Rotating top plate of a small robotic arm's base, turning ±120°. Datum: swing axis.

- Below, a bearing housing of 76 mm diameter: four M3 screws on a 68 mm circle at 0, 90, 180, 270°; two fixed 2 mm dowels on a 70 mm circle at 45 and 225°, whose distance varies by ±0.1 mm.
- Below, the drive coupling: a 6.96 mm spigot, 1.8 mm high, on the axis, and four M2 screws on a 17 mm circle at 0, 90, 180, 270°.
- Above, the shoulder bracket: M2 screws at x = −9.5 and 23, y = ±11, that must find threads here.
- A cable grommet's rim, 15.5 × 8.5 mm (long along y), reaches 1 mm down at (17, 0).
- A fixed cover surrounds it with an 82 mm opening.
- Height between housing and bracket: 2 mm.
- Loads: 2.4 N·m tilting, 3.4 N·m drive torque.
- Make 1,500 a year.

With 2 mm of height this is a flat disc. I cut it by laser from 5052 sheet and finish the fits in one jig, so that spigot and dowel holes agree. At 80 mm it leaves about 1 mm to the cover.

The drive torque puts 3.4 / (4 × 0.0085) = 100 N on each screw round the coupling. Those holes are only 2.1 mm, to keep play small.

Two round dowel holes would bind when the dowels' distance varies. So one is round, 2.02 mm, and the other is a radial slot of 2.6 × 2.04 mm: it frees the distance and still stops rotation. But the spigot locates the disc too. Shared evenly, the ±0.1 mm puts the round hole's dowel up to 0.05 mm off its place from the axis. With a 7 mm centre hole, spigot and dowel would have only 0.02 + 0.01 = 0.03 mm of play, and the disc could bind by 0.02 mm. So the centre hole is 7.1 mm, which gives 0.07 + 0.01 = 0.08 mm.

The bracket's four holes are tapped M2, with five turns in the sheet. The cable slot is 16.5 × 9.5 mm, 0.5 mm clear of the grommet's rim all round. It is powder coated white, with fits and threads masked.

CAD program (build123d, mm):

```python
"""Turntable."""

from math import cos, radians, sin
from build123d import *

SHEET = 2
M2_CLEAR = 2.4
M3_CLEAR = 3.4
M2_CLOSE = 2.1
DOWEL_SLIP = 2.02
DOWEL_SLOT = (2.6, 2.04)  # of two dowels, one stands in a milled slot that points at the other and takes up their distance
TABLE_D = 80
TABLE_PCD = 68
TABLE_DOWEL_PCD, TABLE_DOWEL_ANGLES = 70, (45, 225)
LEAD_SLOT_X = 17
LEAD_SLOT = (14, 7)
GROMMET_RIM = 0.75
COUPLING_PILOT = 7.1  # loose round the 6.96 spigot, so that it doesn't fight the dowels
COUPLING_PCD = 17
MOUNT_HOLES = [(x, y) for x in (-9.5, 23) for y in (-11, 11)]


def circle_points(pcd, angles):
    return [(pcd / 2 * cos(radians(a)), pcd / 2 * sin(radians(a))) for a in angles]


TABLE_HOLES = circle_points(TABLE_PCD, (0, 90, 180, 270))
TABLE_DOWELS = circle_points(TABLE_DOWEL_PCD, TABLE_DOWEL_ANGLES)
COUPLING_HOLES = circle_points(COUPLING_PCD, (0, 90, 180, 270))
CUT = Mode.SUBTRACT


def pierce(points, d):
    """Round holes in the open sketch."""
    with Locations(*points):
        Circle(d / 2, mode=CUT)


def lead_slot(grow=0):
    """The oval for the leads, in the open sketch."""
    with Locations((LEAD_SLOT_X, 0)):
        SlotOverall(*(size + 2 * grow for size in LEAD_SLOT), rotation=90, mode=CUT)


def dowel_seats(pcd, angles, slotted):
    """A round hole for each of two opposite dowels, in the open sketch; the first is drawn out into a radial slot."""
    pierce(circle_points(pcd, angles), DOWEL_SLIP)
    if slotted:
        with PolarLocations(pcd / 2, 1, angles[0]):
            SlotOverall(*DOWEL_SLOT, mode=CUT)


slotted = True

with BuildPart() as part:
    with BuildSketch():
        Circle(TABLE_D / 2)
        pierce([(0, 0)], COUPLING_PILOT)
        pierce(COUPLING_HOLES, M2_CLOSE)
        pierce(TABLE_HOLES, M3_CLEAR)
        dowel_seats(TABLE_DOWEL_PCD, TABLE_DOWEL_ANGLES, slotted)
        pierce([(-x, y) for x, y in TABLE_DOWELS], M2_CLEAR)
        pierce(MOUNT_HOLES, 2)
        lead_slot(GROMMET_RIM + 0.5)
    extrude(amount=SHEET)

result = part.part
```
